The drone's pusher motor sits behind a 6 mm plywood bulkhead at the tail. Once the pod is closed nobody can reach the bulkhead's front, so motor and mount must go on as a unit, from behind, with a straight hex driver.

Everything is measured from the motor's axis. The motor has four M4 threads on a 30 mm circle, at 45° to the horizontal, and a can 49 mm in diameter. Three phase leads go forward at a radius of 18 mm: left, right and above. Each needs a grommet made for an 8 mm hole in 3 mm sheet. The bulkhead has a 38 mm opening on the axis, with a 12 mm hole round each lead, and takes M4 nuts on its front. You have 40 mm to each side and 30 mm up and down, but must leave the bulkhead's air holes and drains open: two of 10 mm, 19 mm to each side and 21 mm up, and two of 5 mm, 21 mm to each side and 15 mm down.

The motor pushes forward against the bulkhead and twists with 1.3 N m. A landing jolts its 0.4 kg at 48 g, about 35 mm behind the bulkhead. It's warm and wet there. 200 a year.

Access decides the layout. The four screws to the bulkhead must lie outside the can, so I put them at 29 mm to each side and 7 mm up and down, a radius of 29.8. A 7 mm head then clears the 49 mm can by 1.8 mm, and a straight driver gets past.

The motor's own screws go in from the front on the bench, and their heads sit in the bulkhead's 38 mm opening. The plate's centre is a 46 mm disc, so a 4 mm ring, broken only at the leads, bears on the wood and takes the thrust directly.

At landing, 0.4 kg at 48 g is about 190 N, or 6.6 N m at 35 mm. Tipping on the disc's edge, that loads the outer screws with less than 100 N each.

The grommets ask for 3 mm sheet, and that's stiff enough in 6061-T6. A small lobe on top keeps 3 mm of metal round the upper lead's hole. One flat outline, laser-cut and deburred, needs no tooling.

The part in FreeCAD (millimetres):

```python
"""Motor mount. It is screwed to the motor on the bench, and to the bulkhead from behind.

It is drawn flat about the motor's axis, with y up; the screws' z is that height.
"""

import math
import FreeCAD as App
import Part
from FreeCAD import Vector

PLATE_T, PLATE_R, PLATE_EDGE, PLATE_SCREWS = 3, 23, 4.5, [(x, z) for x in (-29, 29) for z in (-7, 7)]  # a straight driver passes the motor's can
MOTOR_SCREW_R = 15
GROMMET_HOLE = 8
PHASE_R = 18


def polar(radius, degrees):
    return radius * math.cos(math.radians(degrees)), radius * math.sin(math.radians(degrees))


def cross(radius):
    """Four holes on a circle, at 45 degrees."""
    return [polar(radius, 45 + 90 * k) for k in range(4)]


def disc(radius, x=0, y=0):
    return Part.makeCylinder(radius, PLATE_T, Vector(x, y, -PLATE_T / 2))


PHASE_HOLES = [polar(PHASE_R, angle) for angle in (0, 90, 180)]

length, width = [2 * (half + PLATE_EDGE) for half in PLATE_SCREWS[-1]]
bar = Part.makeBox(length, width, PLATE_T, Vector(-length / 2, -width / 2, -PLATE_T / 2))
bar = bar.makeFillet(PLATE_EDGE, [e for e in bar.Edges if e.BoundBox.ZLength > PLATE_T / 2])

mount = disc(PLATE_R).multiFuse([bar, disc(GROMMET_HOLE / 2 + PLATE_T, *PHASE_HOLES[1])]).removeSplitter()

holes = [disc(5)]
holes += [disc(2.25, x, y) for x, y in cross(MOTOR_SCREW_R) + PLATE_SCREWS]  # the inner four are M4 on a 30 mm circle, as on 50 mm outrunners
holes += [disc(GROMMET_HOLE / 2, x, y) for x, y in PHASE_HOLES]
mount = mount.cut(holes)

result = mount
Part.show(result)
```
